A hollow drive shaft in a robot's wrist runs in two ball bearings. A gear at its front end stops it from sliding back. This piece stops it from sliding forward.

- Shaft: 20 mm, hardened and ground, without groove or thread at this place. It turns at up to 4,200 rpm.
- Rear bearing: 20 × 42 × 12 mm, flush with the end of its housing. The piece turns with the inner ring and must not touch the outer ring or the housing.
- Four screw heads on the housing's end leave a circle of 74 mm free.
- Axial load: the weight of the shaft and what it carries, at most 50 N with the arm's movement.
- It is set by hand when the bearings are in place, and must come off again.
- 1,500 are needed each year.

With no groove on the shaft, the collar has to grip by friction. An M4 set screw that presses with 1 kN holds well over the 50 N, and it can be loosened again.

The body is 34 mm across and 12 mm long with a 20 mm bore. Its 7 mm wall takes the whole of a 5 mm set screw, so nothing stands out at 4,200 rpm.

Toward the bearing the collar steps down to 25 mm for the first millimetre. That nose touches the inner ring only, and holds the rest 1 mm clear of the outer ring and the housing.

C45 is strong enough for the thread. All of it is turned in one go from bar, then drilled and tapped from the side.

The model, in FreeCAD:

```python
"""Shaft collar."""

import FreeCAD as App
import Part
from FreeCAD import Vector

EDGE = 0.5  # lead-in chamfer
X = Vector(1, 0, 0)
Y = Vector(0, 1, 0)
Z = Vector(0, 0, 1)

# (diameter, z) along its outside and its bore, z rising
outside = [
    (25 - 2 * EDGE, 0), (25, EDGE), (25, 1),
    (34 - 2 * EDGE, 1), (34, 1 + EDGE), (34, 12 - EDGE), (34 - 2 * EDGE, 12),
]
inside = [(20 + 2 * EDGE, 0), (20, EDGE), (20, 12 - EDGE), (20 + 2 * EDGE, 12)]

# The closed profile of a turned piece.
section = [X * (d / 2) + Z * z for d, z in outside + inside[::-1]]
profile = Part.Face(Part.makePolygon(section + section[:1]))
piece = profile.revolve(Vector(0, 0, 0), Z, 360)

# M4 clamping screw, through one wall into the bore
screw = Part.makeCylinder(4 / 2, 8 + 1, Vector(0, 17 - 8, 6.5), Y)

result = piece.cut(screw)
Part.show(result)
```
